This carriage ties a cantilever arm to its linear rail in a sampling robot, 60 a year. Datum: the rail's centreline and the arm's middle, with minus toward the keypad end, on the right as seen from the front. Two rail blocks, 32 mm wide and 42.1 long, centre at -100 and +14, each with four M3 screws, 20 along by 25 across. The arm's seat stands on a rib that reaches from 27 to 8 in front of the rail; 20 in front, it takes M4 screws at -48, -24, 0 and +24 and 5 mm dowels at -36 and +12. A belt bracket bolts on 50 behind the rail, with M4 screws at -34 and -16; the belt pulls 62 behind the rail with up to 86 N. A sensor flag takes an M3 screw 22.5 behind, at -4. Travel buffers, 30 behind, must be met at -133 and +38.5. The arm's weight puts 5 N m across the rib. The arm reaches 341 in front of the rail. A fixed floor lies 18 above the blocks.

The buffers set the length: a plate 171.5 mm long meets both with its own ends, so no stop pieces are needed. It is 77 mm wide, from the rib's front face to the belt bracket, and 10 mm thick, which leaves 8 mm under the floor.

A shoulder 2 mm deep runs along the front of the underside. Both blocks are pushed against it before they are screwed down, which sets the arm square. At the belt's peak the arm's inertia, or a thing that it strikes, holds back at most 341 in front of the rail, so they share a couple of up to 86 x (62 + 341) / 114 = 304 N each. Four M3 screws, at about 1 kN apiece and a friction of 0.15, grip each block with some 600 N.

The rib's screws reach 8.5 mm into their threads. The arm tips about the rib's front edge, 7 mm from the screws: 5,000 / 7 / 4 = about 180 N each, little for an M4. Two dowels place the seat. The blocks' screw heads are sunk 3.5 mm, under the top face.

6061 is milled in two set-ups, the shoulder in the second, drilled and tapped on edge for the belt bracket in a third, and anodised black.

CAD program (CadQuery, mm):

```python
"""X carriage. y runs along the rail from the arm's middle, x backward from 30 in front of the rail's centreline; z = 0 lies 26 above the top face."""

import cadquery as cq

PITCH = {2.5: 0.45, 3: 0.5, 4: 0.7, 5: 0.8, 6: 1, 6.35: 0.907, 10: 1}  # 6.35: 1/4-28 flat-bottom fluid port; 10: M10 x 1
CLEAR = {2.5: 2.9, 3: 3.4, 4: 4.5, 5: 5.5, 10: 10.5}
SINK = {3: 6, 4: 8, 5: 10}  # counterbores
DOWEL_D = 5
DOWEL_L = 16
RAIL = {15: (15, 10, 40, 4.5, 16, 4, 32, 42.1, 20, 25, 4), 12: (12, 8, 25, 4.5, 13, 3, 27, 34.7, 15, 20, 3.5), 9: (9, 6.5, 20, 3.5, 10, 2, 20, 28.9, 10, 15, 3)}
X_RAIL_X = 30
X_BLOCKS = (-100, 14)  # from the arm's middle
CARRIAGE_X, CARRIAGE_Y, CARRIAGE_T = (3, 80), (-133, 38.5), 10
SEAT_H = 26
CARRIAGE_Z = (-SEAT_H - CARRIAGE_T, -SEAT_H)
RIB_SCREW_X = 10
RIB_SCREWS, RIB_DOWELS = ([(RIB_SCREW_X, y) for y in row] for row in ((-48, -24, 0, 24), (-36, 12)))
RIB_DOWEL_PROUD = 7
SHOULDER_X, SHOULDER_H = X_RAIL_X - RAIL[15][6] / 2, 2  # the two blocks bear on it
CLAMP_Y = -25
BRACKET_SCREWS = [(CLAMP_Y + s * 9, sum(CARRIAGE_Z) / 2) for s in (-1, 1)]
X_FLAG = (52.5, -4)


def grid(middle, size):
    """The four corners of a rectangle."""
    return [(middle[0] + a * size[0] / 2, middle[1] + b * size[1] / 2) for a in (-1, 1) for b in (-1, 1)]


def turned(profile):
    """A solid of revolution about z from its half section."""
    return cq.Workplane("XZ").polyline(profile).close().revolve(360, (0, 0, 0), (0, 1, 0))


def tap(m, depth):
    """Blind tapped hole, down from the origin: the core hole goes three pitches deeper and ends in the drill's point."""
    core, end = (m - PITCH[m]) / 2, depth + 3 * PITCH[m]
    return turned([(0, 0), (m / 2, 0), (m / 2, -depth), (core, -depth), (core, -end), (0, -end - 0.6 * core)])


def ream(d, depth):
    """Blind hole for a dowel, down from the origin, which ends in the drill's point."""
    return turned([(0, 0), (d / 2, 0), (d / 2, -depth), (0, -depth - 0.3 * d)])


X_BLOCK_SCREWS = [p for y in X_BLOCKS for p in grid((X_RAIL_X, y), (RAIL[15][9], RAIL[15][8]))]

low, top = CARRIAGE_Z
length = CARRIAGE_Y[1] - CARRIAGE_Y[0]

shoulder = (
    cq.Workplane("XY", origin=(CARRIAGE_X[0], CARRIAGE_Y[0], low - SHOULDER_H))
    .box(SHOULDER_X - CARRIAGE_X[0], length, SHOULDER_H, centered=False)
    .edges("|Z and <X")
    .fillet(2)
)
carriage = (
    cq.Workplane("XY", origin=(CARRIAGE_X[0], CARRIAGE_Y[0], low))
    .box(CARRIAGE_X[1] - CARRIAGE_X[0], length, CARRIAGE_T, centered=False)
    .edges("|Z")
    .fillet(2)
    .union(shoulder)
)

carriage = (
    carriage.copyWorkplane(cq.Workplane("XY", origin=(0, 0, top)))
    .pushPoints(X_BLOCK_SCREWS)
    .cboreHole(CLEAR[3], SINK[3], 3.5)
    .copyWorkplane(cq.Workplane("XY", origin=(0, 0, top)))
    .pushPoints(RIB_SCREWS)
    .hole(4)
    .copyWorkplane(cq.Workplane("XY", origin=(0, 0, top)))
    .pushPoints([X_FLAG])
    .hole(3)
)

dowel_hole = ream(DOWEL_D, DOWEL_L - RIB_DOWEL_PROUD)
for x, y in RIB_DOWELS:
    carriage = carriage.cut(dowel_hole.translate((x, y, top)))

bracket_hole = tap(4, 9).rotate((0, 0, 0), (0, 1, 0), 90)
for y, z in BRACKET_SCREWS:
    carriage = carriage.cut(bracket_hole.translate((CARRIAGE_X[1], y, z)))

result = carriage
```
